A small motor is pushed into the neck of a gearbox and has to be kept there, without rattle, through knocks and years of use. Design the part that holds it. Measure from the motor's rear face, forward toward the gearbox.

- The neck ends at 14 mm. It has two flats 17.3 mm apart, each with a catch 4.4 mm wide and 1.4 mm high whose square face is at 19 mm.
- Behind the neck, the motor's own flats are 15.1 mm apart.
- The rear face carries a bearing boss, 10 mm across and 2 mm long, which must stay free.
- Solder tabs stand out past one flat at 2.5 mm, with 10.5 mm clear between them.
- Fitting is by hand, from behind, without tools, and it must come off again.
- 120,000 a year.

A part that must stretch over two catches and then keep pulling wants an elastic material. TPU does this and moulds cleanly.

It is a U round the back of the motor. Each leg ends in an eye that snaps behind a catch. The legs measure 18.4 mm to the eye where the catch stands at 19 mm, so they stay stretched by 0.6 mm and take up all end play.

The legs are 8.4 mm wide, which passes between the solder tabs with about 1 mm on each side. The eye is 4.8 mm wide for the 4.4 mm catch and leaves two strips of 1.8 mm. At the back, a 13.6 mm ring with a 10.2 mm hole bears on the end cap and leaves the bearing boss free.

Each leg steps inward behind the neck to follow the motor's flat. The eye's slot runs on to the back in the outer layer only. Core and cavity can therefore meet in the eye, and the mould needs no slides.

The part in FreeCAD (millimetres):

```python
"""Motor strap. A soft U round the motor's end cap; each leg ends in an eye that lies on the neck, behind its hook.

X points backward, from the gearbox to the motor. The motor's rear face is at x = 51, so a place d mm forward of it is at x = 51 - d.
"""

import FreeCAD as App
import Part
from FreeCAD import Vector

BOX_X1 = 26
NECK_X1 = 37
NECK_W = 17.3
HOOK_X = 32
HOOK_W = 4.4
STRAP_T, STRAP_W, STRAP_BAR, STRAP_RING_D = 1, 8.4, 2, 13.6
STRAP_STRETCH = 0.6  # the legs are so much short of the hooks, and pull the motor home
MOTOR_L = 25
CAP_BOSS_D = 10
MOTOR_PLAY = 0.2


def near(edges, point, within=0.01):
    return [e for e in edges if e.CenterOfMass.distanceToPoint(point) < within]


back, leg = BOX_X1 + MOTOR_L, NECK_W / 2
eye, catch = HOOK_W + 0.4, HOOK_X + STRAP_STRETCH

outline = [(NECK_X1 + 0.5, leg - STRAP_T), (back, leg - STRAP_T), (back, 0), (back + STRAP_T, 0), (back + STRAP_T, leg + STRAP_T),
           (catch - STRAP_BAR, leg + STRAP_T), (catch - STRAP_BAR, leg), (NECK_X1 + 0.5, leg)]
section = Part.Face(Part.makePolygon([Vector(x, -STRAP_W / 2, z) for x, z in outline + outline[:1]]))
half = section.extrude(Vector(0, STRAP_W, 0))
half = half.makeFillet(2 * STRAP_T, near(half.Edges, Vector(back + STRAP_T, 0, leg + STRAP_T)))
half = half.cut(Part.makeBox(MOTOR_L, eye, 2 * STRAP_T, Vector(catch, -eye / 2, leg)))

ring = Part.makeCylinder(STRAP_RING_D / 2, STRAP_T, Vector(back, 0, 0), Vector(1, 0, 0))
hole = Part.makeCylinder((CAP_BOSS_D + MOTOR_PLAY) / 2, STRAP_T, Vector(back, 0, 0), Vector(1, 0, 0))
strap = half.multiFuse([half.mirror(Vector(0, 0, 0), Vector(0, 0, 1)), ring]).removeSplitter()
strap = strap.cut(hole)

result = strap
Part.show(result)
```
